- Function: carry the base motor's torque down through a robot's main reducer to its three planets.
- Datum: the motor's flange face, z toward the reducer.
- Motor shaft: mouth at z = 40; a 30 mm seat 25 deep, then a spline DIN 5480 24 × 1 with 22 teeth; M10 thread from z = −16 inward.
- Centre screw: M10 × 220 on a 16 mm copper ring, tightened to 20 kN.
- Lip seal for a 40 mm track, between z = 106 and 113. The pinion passes it teeth first.
- Reducer's bore: 44 mm, from z = 115 to 230.
- Planets: module 2.5, 63 teeth, shift −0.4, axes 93.75 mm out, faces from z = 232 to 246.
- Peak torque 90 N m, 3,010 rpm, in oil.
- 1,500 a year.

The planets' centre distance leaves 12 teeth for the pinion. So few would be undercut without a positive shift, and the +0.4 that matches the planets cures that. The teeth are 18 mm wide and overlap the planets by 2 mm at each end.

I turn and hob it from 16MnCr5, case-harden it, and grind journal, shoulder and seal track. The journal centres it and the screw draws its shoulder tight, so the spline takes only torque.

The tooth tips measure 37 mm, less than the 40 mm track, and a cone follows them, so the seal's lip survives assembly. The 40 mm shank keeps 2 mm clear of the bore all round.

With a 220 mm screw the head must sit 61 mm inside, in a 16.5 mm counterbore. The weakest section is the hob's relief behind the spline, 21.4 mm over an 11 mm hole: 90,000 / 1,790 = 50 MPa.

The model, in CadQuery:

```python
"""Pinion 1."""

from math import acos, cos, hypot, pi, radians, sin, tan
import cadquery as cq

PLAY = 0.04
CLEARANCE = {3: 3.4, 4: 4.5, 5: 5.5, 6: 6.6, 8: 9, 10: 11, 12: 13.5, 16: 17.5, 24: 26}
BIG_SPIGOT_LENGTH = 45  # axes 1 and 2
MID_SPIGOT_LENGTH, MID_HEIGHT = 40, 52  # axis 3
BIG_CYCLOID_MODULE = 2.5
PLANET_WIDTH = 14
PINION_TEETH = 12
PINION_SHIFT = 0.4
PINION_SHANK = 40
PINION_JOURNAL, PINION_SPLINE, COPPER_RING = (30, 24), 20, (10.2, 16, 1)  # a pinion's seat in its motor's shaft, and the DIN 7603 ring under its centre screw
SPLINE_D, SPLINE_TEETH = 24, 22  # DIN 5480, module 1
MOTOR_NOSE = 40
RELIEF = 11  # room for the hob behind a spline
BASE_TOP = 435
MOTOR1_UP = 620
CARRIER_RIGHT = -171  # where the carriers of reducers 2 and 3 meet the link arm
ARM_RIGHT = CARRIER_RIGHT + MID_HEIGHT
MOTOR3_LEFT = 108
CHAMFER = 0.5
CONE_SLOPE = tan(radians(20))


def half_tooth(gear, r):
    """Half the angle that a tooth spans at this radius, in radians."""
    m, teeth, shift, backlash, angle = gear
    pressure, pitch = radians(angle), m * teeth / 2
    involute = lambda a: tan(a) - a
    return (pi * m / 2 + 2 * shift * m * tan(pressure) - backlash) / (2 * pitch) + involute(pressure) - involute(acos(min(pitch * cos(pressure) / r, 1)))


def tooth_points(gear, steps, radii=None):
    """The outline of involute teeth, the first on +x. A spline gives the radii of root and tip, and has a gap on +x."""
    m, teeth, shift = gear[:3]
    pitch = m * teeth / 2
    root, tip = radii or (pitch - m * (1.25 - shift), pitch + m * (1 + shift))
    low = root if radii else root + 0.3 * m
    flank = [] if radii else [(root, half_tooth(gear, low) + 0.22 * m / root)]
    flank += [(r := low + (tip - low) * k / steps, half_tooth(gear, r)) for k in range(steps + 1)]
    points = []
    for k in range(teeth):
        middle = pi * (2 * k + bool(radii)) / teeth
        for side in (-1, 1):
            points += [(r * cos(middle + side * a), r * sin(middle + side * a)) for r, a in flank[::-side]]
    return points


def hob(points, z0, z1):
    """What is cut away around a spline or a gear."""
    return (
        cq.Workplane("XY", origin=(0, 0, z0))
        .circle(max(hypot(*p) for p in points) + 0.5)
        .polyline(points)
        .close()
        .extrude(z1 - z0)
    )


PLANET1 = MOTOR1_UP - BASE_TOP + BIG_SPIGOT_LENGTH + 2  # where the planets begin
PLANET3 = MOTOR3_LEFT - ARM_RIGHT - MID_SPIGOT_LENGTH - 2 - PLANET_WIDTH
PINION_FROM = MOTOR_NOSE - PINION_JOURNAL[1] - RELIEF - PINION_SPLINE


def pinion(module, planet, run_out, sunk):
    """Its turning, its holes, and its spline and teeth. The journal centres it in the motor's shaft, and the centre screw draws its shoulder tight with 20 kN:
    the teeth run true within 0.04, and the spline takes only torque. A cone leads the track into the seal, whose lip runs 5 or more behind it."""
    # module, teeth, shift, backlash, pressure angle
    gear = (module, PINION_TEETH, PINION_SHIFT, 0.15, 20)
    spline = (1, SPLINE_TEETH, (SPLINE_D - SPLINE_TEETH - 1.1) / 2, 0.1, 30)

    z0, z1, tip = planet - 2, planet + PLANET_WIDTH + 2, module * (PINION_TEETH + 2 + 2 * PINION_SHIFT)
    (journal, long), splined = PINION_JOURNAL, PINION_FROM + PINION_SPLINE

    spline_r, root_r, relief_r = (SPLINE_D - 0.2) / 2, (SPLINE_D - 2.3) / 2, (SPLINE_D - 2.6) / 2
    journal_r, shank_r = (journal - PLAY / 2) / 2, PINION_SHANK / 2
    neck_r, tip_r = (tip - 4.5 * module - 0.35) / 2, tip / 2
    journal_cone, shank_cone = (journal - 1) / 2, (PINION_SHANK - 3) / 2  # radii at the small ends
    profile = [
        (0, PINION_FROM),
        (spline_r - CHAMFER, PINION_FROM),
        (spline_r, PINION_FROM + CHAMFER),
        (spline_r, splined),
        (relief_r, splined),
        (relief_r, MOTOR_NOSE - long),
        (journal_cone, MOTOR_NOSE - long),
        (journal_r, MOTOR_NOSE - long + (journal_r - journal_cone) / CONE_SLOPE),
        (journal_r, MOTOR_NOSE),
        (shank_r - CHAMFER, MOTOR_NOSE),
        (shank_r, MOTOR_NOSE + CHAMFER),
        (shank_r, z0 - run_out - (shank_r - shank_cone) / CONE_SLOPE),
        (shank_cone, z0 - run_out),
        (neck_r, z0 - run_out),
        (neck_r, z0),
        (tip_r, z0),
        (tip_r, z1 - CHAMFER),
        (tip_r - CHAMFER, z1),
        (0, z1),
    ]
    return (
        cq.Workplane("XZ")
        .polyline(profile)
        .close()
        .revolve(360, (0, 0, 0), (0, 1, 0))
        .cut(hob(tooth_points(spline, 2, (root_r, spline_r)), PINION_FROM, splined))
        .cut(hob(tooth_points(gear, 4), z0, z1))
        # centre screw and its head
        .faces(">Z")
        .workplane(origin=(0, 0, z1))
        .cboreHole(CLEARANCE[10], COPPER_RING[1] + 0.5, sunk)
    )


result = pinion(BIG_CYCLOID_MODULE, PLANET1, 22, PLANET1 - PLANET3)
```
